Problem: a feed tray of 1 mm 304 sheet hangs from a single 50 mm tube at its outlet, and people lean on the far rim. That puts 11.6 N m into the floor right at the tube. We need something under the floor that spreads this load.

Datum is the tube's axis. The floor is flat out to 49 mm radius and curves upward beyond that on one side. The tube, 304, passes straight through and is welded to the floor from inside the tray. Below, the whole tray rests on the top of a cast neck, 63 mm outside, whose bore has a chamfer opening to 53.3 mm. Nothing else limits the depth.

The joint with the floor must not trap juice. Washed daily. Quantity: 3,000 a year.

What bends the floor is the moment on each millimetre of the edge that holds it: at worst, in a wide floor, M / (2πr). At the tube that is 11,600 / (2π × 25) = 74 N·mm per mm, or 440 MPa in 1 mm sheet, twice the 210 MPa or so at which 304 yields. A disc of 96 mm moves the edge out to 48 mm radius and halves this, to 38 N·mm per mm and 230 MPa. That is still about the yield point; the tray's walls stiffen the floor and bring it lower, but I have not worked out by how much, so the first tray should be loaded to 11.6 N m to see that its floor springs back. Any larger, and it would run off the flat part of the floor.

I make it a plain ring in 304, 2 mm thick, twice the sheet, so that the disc stays flat and the floor does the flexing. It is laser cut, with a 50.2 mm hole for the tube. A 50 mm hole would have no play on the 50 mm tube, and many rings would not slide on; the 0.2 mm lets them, and the weld closes the gap. It is TIG welded to the tube from below, where the bead lies in the neck's chamfer and the ring still sits flat, and all round its rim to the floor, which seals the lap against juice.

CAD program (CadQuery, mm):

```python
"""Tray collar."""

import cadquery as cq

SPOUT_D = 50
TRAY_COLLAR_D, TRAY_COLLAR_T = 96, 2  # spreads the overhung load from the spout into the floor
TRAY_COLLAR_BORE = SPOUT_D + 0.2  # play to slide on the spout

result = (
    cq.Workplane("XY")
    .circle(TRAY_COLLAR_D / 2)
    .circle(TRAY_COLLAR_BORE / 2)
    .extrude(TRAY_COLLAR_T)
)
```
